- Job: cover a battery cartridge that slides into a UPS bay, and hold down foam strips that push up with some 33 N on each of two rows of blocks. Bench workers must close it quickly.
- Datum, mm: x mid-width, y front wall's face, z underside of the cartridge.
- Bay: 81 high; corner rails come down to z 75, and leave x -92.5 to 87.5 free.
- Tray: upstands with outer faces at x -90.2 and 85.2, ledges at z 74 outside them. Hooks with undersides at z 74.6 and ramped front ends lie over slots that end at y 40.5, 256.5 and 472.5 on both sides, and 572.5 on the left. Each slot is 16.5 long; the hook covers its rear 7.2.
- Front wall: top flange at z 77.8, with an M3 thread at x -52, y 8.2. Vents reach up to z 63.4.
- Rear: y 584 left of x 0, y 505 right of it; the step's face is at x 0.
- Yearly need: 30,000.

Hooks at seven places invite a sliding lid: one screw then does for the whole cover. It is laid on 7 mm forward, so that seven fingers, 7.2 mm wide, drop into the slots. Pushed back, they pass under the hooks with 0.5 mm of play, until the front lip meets the wall. The hooks stop it lifting and the M3 screw stops it sliding out.

The lid is 1.21 mm galvanised DX51D with its top at z 79. Its side skirts clear the upstands by 0.6 mm and end 0.5 mm above the ledges. Each finger is bent down and in from a 19 mm notch in a skirt. The front lip ends at z 65, above the vents.

A skirt also covers the step. It starts at y 514, 9 mm behind the right-hand rear face, so it clears that face when the lid is laid on forward.

The screw hole is countersunk to keep the top flat. A progressive die makes it in one run.

The part in FreeCAD (millimetres):

```python
"""Lid."""

import FreeCAD as App
import Part
from FreeCAD import Vector

T = 1.21  # 18 gauge; a bend has an inside radius of one thickness
MID, BEND = T / 2, 2 * T
HEIGHT = 79
LONG = 584
SHORT = 505
STEP_X = 0
LEDGE_Z = 74
LID_X, LIP_Z, LIP_CHAMFER, SKIRT_Z = (-92, 87), 65, 2.5, LEDGE_Z + 0.5
PLAY = 0.6  # between the skirts and what they cover
NOTCH, NOTCH_FIRST, NOTCH_PITCH = 19, 21, 216
NOTCH_Y = [NOTCH_FIRST + k * NOTCH_PITCH for k in range(3)]
HOOKS_Y = (NOTCH_Y + [LONG - 31], NOTCH_Y)  # left, right
FINGER_Z, FINGER_W, FINGER_L = 73.5, 7.2, 5.5
RELIEF = 1.3
LID_SLIDE = 7
LID_SCREW, LID_SINK, LID_HOLE = (-52, 8.2), 5.8, 4


def slab(xs, ys, zs):
    size = [abs(b - a) for a, b in (xs, ys, zs)]
    return Part.makeBox(*size, Vector(min(xs), min(ys), min(zs)))


def rounded(block, radius, corners):
    """Block with some edges rounded, each given by its direction from the centre."""
    edges = []
    for edge in block.Edges:
        offset = edge.CenterOfMass - block.CenterOfMass
        if tuple((d > 1e-3) - (d < -1e-3) for d in offset) in corners:
            edges.append(edge)
    return block.makeFillet(radius, edges)


def bent(outside, inside, corners):
    """Folded sheet: a block less the block within it, both rounded at the bends."""
    return rounded(slab(*outside), BEND, corners).cut(rounded(slab(*inside), T, corners))


(left, right), top, step = LID_X, HEIGHT - T, STEP_X + PLAY + MID

# Top with its two side skirts, less the corner behind the step
lid = bent(
    ((left, right), (T, LONG), (SKIRT_Z, HEIGHT)),
    ((left + T, right - T), (T, LONG), (SKIRT_Z, top)),
    [(-1, 0, 1), (1, 0, 1)],
).cut(slab((step - 3 * MID, right), (SHORT, LONG), (0, HEIGHT)))

# Lip down the step
step_y = (SHORT + LID_SLIDE + 2, LONG)
step_lip = bent(
    ((step - 5, step + MID), step_y, (LIP_Z, HEIGHT)),
    ((step - 5, step - MID), step_y, (LIP_Z, top)),
    [(1, 0, 1)],
)

# Lip down the front
front_x = (left + BEND, right - BEND)
front_lip = bent(
    (front_x, (-T, 5), (LIP_Z, HEIGHT)),
    (front_x, (0, 5), (LIP_Z, top)),
    [(0, -1, 1)],
)
lip_corners = [
    edge
    for edge in front_lip.Edges
    if edge.BoundBox.ZMax < LIP_Z + 0.01 and edge.BoundBox.XLength < 0.01
]
front_lip = front_lip.makeChamfer(LIP_CHAMFER, lip_corners)
lid = lid.fuse(step_lip).fuse(front_lip).removeSplitter()

# Each notch of the skirts gives a finger that turns in under a hook of the tray
for x, way, places in zip(LID_X, (1, -1), HOOKS_Y):
    for y in places:
        finger_y = (y + NOTCH - RELIEF - FINGER_W, y + NOTCH - RELIEF)
        finger = bent(
            ((x, x + way * FINGER_L), finger_y, (FINGER_Z - MID, HEIGHT - BEND)),
            ((x + way * T, x + way * FINGER_L), finger_y, (FINGER_Z + MID, HEIGHT - BEND)),
            [(-way, 0, -1)],
        )
        notch = slab((x, x + way * T), (y, y + NOTCH), (SKIRT_Z, HEIGHT - BEND))
        lid = lid.cut(notch).fuse(finger)

hole = Part.makeCylinder(LID_HOLE / 2, BEND, Vector(*LID_SCREW, HEIGHT - BEND))
sink = Part.makeCone(0, LID_SINK / 2, LID_SINK / 2, Vector(*LID_SCREW, HEIGHT - LID_SINK / 2))

result = lid.cut(hole).cut(sink).removeSplitter()
Part.show(result)
```
